An android's thumb has a rigid bone between knuckle and middle joint, and it needs a skin that can be pulled off and replaced.

With the knuckle as datum, the bone is a ball of 7.6 mm radius there, a 12 mm round shank, and a ball of 5.9 mm radius at the middle joint, 36 mm away. All of it is cut flat at the sides, to 11.2 mm across, and a channel 5.4 mm wide opens its back. Both joints curl 70° toward the palm. At full curl a 3 mm thick leaf swings out on the bone's palm side at each joint.

The hand's skin laps over the knuckle with an inner radius of 9.3 mm. The thumb tip's skin laps over the far end with one of 8.1 mm. Both must slide on this part without showing a gap at any curl.

One goes on each thumb: 100 a year. It is handled by visitors.

Both ends have to stay round under a lapping skin at every angle, so the outside is two balls and the cone that touches both. Their radii are 9.2 mm at the knuckle and 8 mm at the middle joint, 0.1 mm inside the skins that cover them.

It is silicone, pressed between two mould halves round a core of the bone's shape, and peeled off that core. The core's shank is 11.4 mm across, which is 35.8 mm round. The bone, with its flats and its channel, takes 37.3 mm, so the skin is stretched by 4% and holds. Over the balls it is made slightly loose, with walls of 1.5 mm at the knuckle and 1.9 mm at the far end. Beside the bone's flats it stands 2.1 mm clear at the knuckle and 0.5 mm at the far end, and only its own wall keeps it round there.

The ends are cut at a slant. The back is long, because curling uncovers it; the palm side is short, because it is squeezed there. Two slits 3.6 mm wide on the palm side let the 3 mm leaves swing out at full curl without pushing the skin away. The one at the middle joint runs on across the end to the back, where the skin would otherwise close on the leaf.

The back runs on round both balls, until it is 4 mm from the bone's axis at the knuckle and 3 mm at the middle joint. There it still clears the leaves, which reach 3.1 mm and 2.7 mm toward the back. A back that stopped at 7.2 mm and 5 mm would not stay covered. The hand's skin ends 1.9 mm beyond the knuckle and would come off its edge past 50°; the tip's skin starts 1.8 mm beyond the middle joint and would come off past 39°. At 70° the bone would show through gaps of 3.2 mm and 4.3 mm. The core's neck at the knuckle is 7 mm across, to pass the narrower opening.

On the back, the hand's skin can stay as it is: at 70° it laps over the middle of the back by 1 mm, and by 0.4 mm at the sides. The tip's skin can't: with its present edge it still comes off past 55°, and leaves a gap of 2 mm at 70°. Its designer is asked to run it on straight up the back, 0.1 mm clear of this one, to 2 mm on the knuckle's side of the middle joint, with its edge slanting from there to where it now ends on the palm side. At 70° it then laps by 1.6 mm and its edge stands 0.4 mm off, which hides the bone. Neither mould should be made before that is settled. Longer straight lips on the covering skins alone won't do, for this skin turns away from under them and they gape.

On the palm side the bone still shows when the thumb is straight. At the middle joint this skin ends 1.2 mm beyond the joint and the tip's skin starts 3.7 mm beyond it, which leaves a gap of 2.5 mm that closes only when the joint has bent by 18°. The leaf's slit lies open there too. At the knuckle the gap is wider, because the hand's skin is cut away to make room for the curled thumb. The model doesn't cure this. The first thing to try is to run this skin on round both balls on the palm side as well, with slits that close when the leaves are in. The moulds of all three skins must wait for that.

The model, in CadQuery:

```python
"""Thumb root skin."""

import math
import cadquery as cq

SKIN_GRIP = 0.6
LINER_PLAY = 0.1
KNUCKLE_R = 7.6
FINGER_BONE = (12, 36)
TONGUE = 3
FINGER_PLAY = 0.3
ROOT_SKIN = (9.2, 8)


def capsule(top, bottom, length):
    """Two balls of these radii, at z = 0 and at -length, and the cone that touches both."""
    rise = (top - bottom) / length
    a, b = ((r * math.sqrt(1 - rise**2), z - r * rise) for r, z in ((top, 0), (bottom, -length)))
    slant = math.sqrt(0.5)
    return (
        cq.Workplane("XZ")
        .moveTo(0, top)
        .threePointArc((top * slant, top * slant), a)
        .lineTo(*b)
        .threePointArc((bottom * slant, -length - bottom * slant), (0, -length - bottom))
        .close()
        .revolve(360, (0, 0), (0, 1))
    )


def root_skin():
    """From knuckle to middle joint. Its ends are balls, on which the palm's and the tip's skins turn."""
    d, length = FINGER_BONE
    # the back runs on round both balls, so that it stays covered at full curl
    lips = (
        cq.Workplane("XZ")
        .polyline([(14, 14), (4, 14), (4, 4.8), (-14, 0), (-14, 2.5 - length), (14, -14 - length)])
        .close()
        .extrude(20, both=True)
    )
    core = (
        cq.Workplane("XY")
        .sphere(KNUCKLE_R + LINER_PLAY)
        .union(cq.Workplane("XY").circle((d - SKIN_GRIP) / 2).extrude(-length))
        .union(cq.Workplane("XY").sphere(d / 2 + LINER_PLAY).translate((0, 0, -length)))
    )
    half = TONGUE / 2 + FINGER_PLAY
    # for the tongues at full curl; the far one also frees its tongue when the thumb is straight
    for back, low, high in ((0, -1, 5), (3, -9 - length, 1.2 - length)):
        slit = cq.Workplane("XY").box(back + 10, 2 * half, high - low, centered=(False, True, False))
        core = core.union(slit.translate((-10, 0, low)))
    return capsule(*ROOT_SKIN, length).intersect(lips).cut(core)


result = root_skin()
```
